At the top of a forklift's fixed mast, this part steadies the moving mast sideways, by bearing on the 15 mm wide edge of a steel rail flange that slides past vertically at about 50 mm/s. Measured from the flange's front face, a level steel shelf offers two M8 threads 22 and 44 mm ahead, on a line 20.3 mm to the side of the flange's edge, and ends 2 to 12 mm short of the flange. The guide should stand 0.3 mm off the rail and take about 2 kN when the loaded truck leans a degree; 600 are needed a year.

A slow slide against greased steel suits phosphor bronze. It wears before the rail does, and it is the cheaper of the two to replace. It holds no lubricant of its own, so the flange's edge must be greased at assembly and at every service.

I saw it from 40 × 10 mm flat bar, 91 mm long, and drill two holes. The 40 mm width puts the bolts on the bar's middle line, with the bearing edge 20 mm away. The length carries it past the end of the shelf and 13 mm along the flange's edge. That makes a contact of 13 × 10 mm, so 2 kN presses with about 15 MPa, which is modest for this bronze at such a speed.

The holes are 13.5 mm for M12 bolts with washers. Their three quarters of a millimetre of play each way lets the fitter set the 0.3 mm gap against the real rail, and close it again after wear.

M8 bolts in the shelf's threads don't hold the guide against 2 kN. The rail presses 28.5 mm beyond the nearer bolt, which must hold 2 × 50.5 / 22 = 4.6 kN by friction; with 16 kN of tension and a friction of 0.15 it holds 2.4 kN. In 9 mm holes the guide then turns, and its edge backs off by up to 1.8 mm. So the bolts are M12, 22 and 66 mm ahead of the flange, and the bar is long enough for both. The nearer bolt then needs 2 × 72.5 / 44 = 3.3 kN, and 35 kN of tension holds over 5 kN. I ask the shelf's designer for M12 threads at these two places, on the same line, instead of the M8 ones; without them the guide can't be bolted down.

CAD program (build123d, mm):

```python
"""Mast guide. Bears on the edge of an inner rail's flange, at the top of the outer mast.

Drawn on end: z runs along the guide from its front end, 78 mm ahead of the flange's front face, and y is up.
GUIDE_X and GUIDE_BOLTS are places along the truck, where that face is at 520."""

from math import acos, sin, tan
from build123d import *

CLEAR = {3: 3.4, 4: 4.5, 5: 5.5, 6: 6.6, 8: 9, 10: 11, 12: 13.5, 16: 17.5}  # ISO 273 medium
GUIDE_X = (442, 533)
GUIDE_SIZE = (40, 10)
GUIDE_BOLTS = (454, 498)  # M12, far enough apart to hold the guide by friction


def path_edges(corners, closed):
    """Lines through corners (u, v) or (u, v, radius), with a tangent arc at each radius."""
    points, turns = [Vector(*c[:2]) for c in corners], []
    for k, (corner, p) in enumerate(zip(corners, points)):
        if len(corner) < 3 or not corner[2]:
            turns.append((p,))
            continue
        a, b = (points[k - 1] - p).normalized(), (points[(k + 1) % len(points)] - p).normalized()
        half, r = acos(a.dot(b)) / 2, corner[2]
        turns.append((p + a * (r / tan(half)), p + (a + b).normalized() * (r / sin(half) - r), p + b * (r / tan(half))))
    edges = []
    for k, turn in enumerate(turns):
        if len(turn) == 3:
            edges.append(Edge.make_three_point_arc(*turn))
        onward = turns[(k + 1) % len(turns)][0]
        if (closed or k < len(turns) - 1) and (onward - turn[-1]).length > 1e-6:
            edges.append(Edge.make_line(turn[-1], onward))
    return edges


def outline(*corners):
    face = Face(Wire(path_edges(corners, True)))
    return Sketch([face if face.normal_at().Z > 0 else -face])


def rect(u0, u1, v0, v1, r=0):
    return outline((u0, v0, r), (u1, v0, r), (u1, v1, r), (u0, v1, r))


def pad(w, h, r=0, at=(0, 0)):
    return rect(at[0] - w / 2, at[0] + w / 2, at[1] - h / 2, at[1] + h / 2, r)


def circles(d, spots=((0, 0),)):
    return Sketch([Face(Wire.make_circle(d / 2, Plane((*spot, 0)))) for spot in spots])


def holes(d, spots=((0, 0),), plane=Plane.XY, reach=3000):
    """Through holes, square to the plane."""
    extrude(plane * circles(d, spots), reach, both=True, mode=Mode.SUBTRACT)


with BuildPart() as guide:
    extrude(pad(*GUIDE_SIZE), GUIDE_X[1] - GUIDE_X[0])
    holes(CLEAR[12], [(0, x - GUIDE_X[0]) for x in GUIDE_BOLTS], Plane.XZ)

result = guide.part
```
